- One of 24 equal teeth that together form a motor's stator, 16 mm long. 7,200 a year.
- Sizes from the motor's axis: the ring of teeth is gripped in an aluminium housing of 96 mm bore, at least 0.09 mm tight, over a film of epoxy. The rotor's magnets reach radius 29.5 and need a 0.5 mm air gap.
- Each tooth is wound while loose: 66 turns in four layers, 20 in the longest, wire 0.68 mm over its enamel. Neighbouring coils stay 0.4 mm apart. A plastic saddle, 0.8 mm thick under the wire, is glued to each end face of the tooth.
- Neighbours must locate each other while the ring is put together round a mandrel.
- The field alternates at 50 Hz. Torque is 2 N m in all, so 2.8 N sideways on each tooth.
- The winding may reach 130 °C.

The field alternates, so the tooth is a stack of 0.35 mm electrical steel sheets. With 7,200 a year of one outline, a small die pays; it interlocks the sheets as it stamps them. Epoxy, 0.2 mm thick, then insulates the slot's walls; the saddles insulate the ends.

The outline spans 15 degrees, from a 60 mm bore to 96.09 mm outside, which gives the housing its grip while cool. With the whole stator at 130 °C, aluminium outgrows steel by 0.12 mm on this diameter, and the shrink fit alone would let go. The film of epoxy then holds the ring: 2 N m is 42 N at the rim, about 0.01 N/mm² on the film. The tooth is 4 mm wide. The yoke carries half the tooth's flux each way, so it needs 2 mm; it has 2.25 at the joints and more in the middle.

Between shoe and yoke there are 14.2 mm, or 13.8 inside the coating, for 20 turns that take 13.6. The shoe is 5.9 mm wide. A 1 mm round nib on one side sits in a 1.04 mm groove of the next tooth, so the ring finds its own shape round the mandrel.

The model, in OpenSCAD:

```openscad
// Stator core segment. One tooth along +x with its share of the yoke; a nib on one side sits in the next segment's groove.

$fn = 360;

PLAY = 0.04;
SLOTS = 24;
CORE_OD = 96;
CORE_BORE = 60;
CORE_H = 16;
SHRINK = 0.09;
SHOE_X = 31.2;
YOKE_X = 45.4;
TOOTH_W = 4;
SHOE_W = 5.9;
NIB_D = 1;
NIB_R = 46.9;

eps = 0.01;
half = 180 / SLOTS;

function polar(r, angle) = [r * cos(angle), r * sin(angle)];

module yoke() {
    difference() {
        intersection() {
            polygon([[0, 0], polar(CORE_OD, -half), polar(CORE_OD, half)]);
            circle(d = CORE_OD + SHRINK);
        }
        square([2 * YOKE_X, CORE_OD], center = true);
    }
}

module tooth() {
    // the tooth runs eps into the yoke
    for (size = [[YOKE_X + eps, TOOTH_W], [SHOE_X, SHOE_W]])
        translate([0, -size[1] / 2])
            square(size);
}

linear_extrude(height = CORE_H)
    difference() {
        union() {
            yoke();
            tooth();
            translate(polar(NIB_R, half))
                circle(d = NIB_D);
        }
        circle(d = CORE_BORE);
        translate(polar(NIB_R, -half))
            circle(d = NIB_D + PLAY);
    }
```
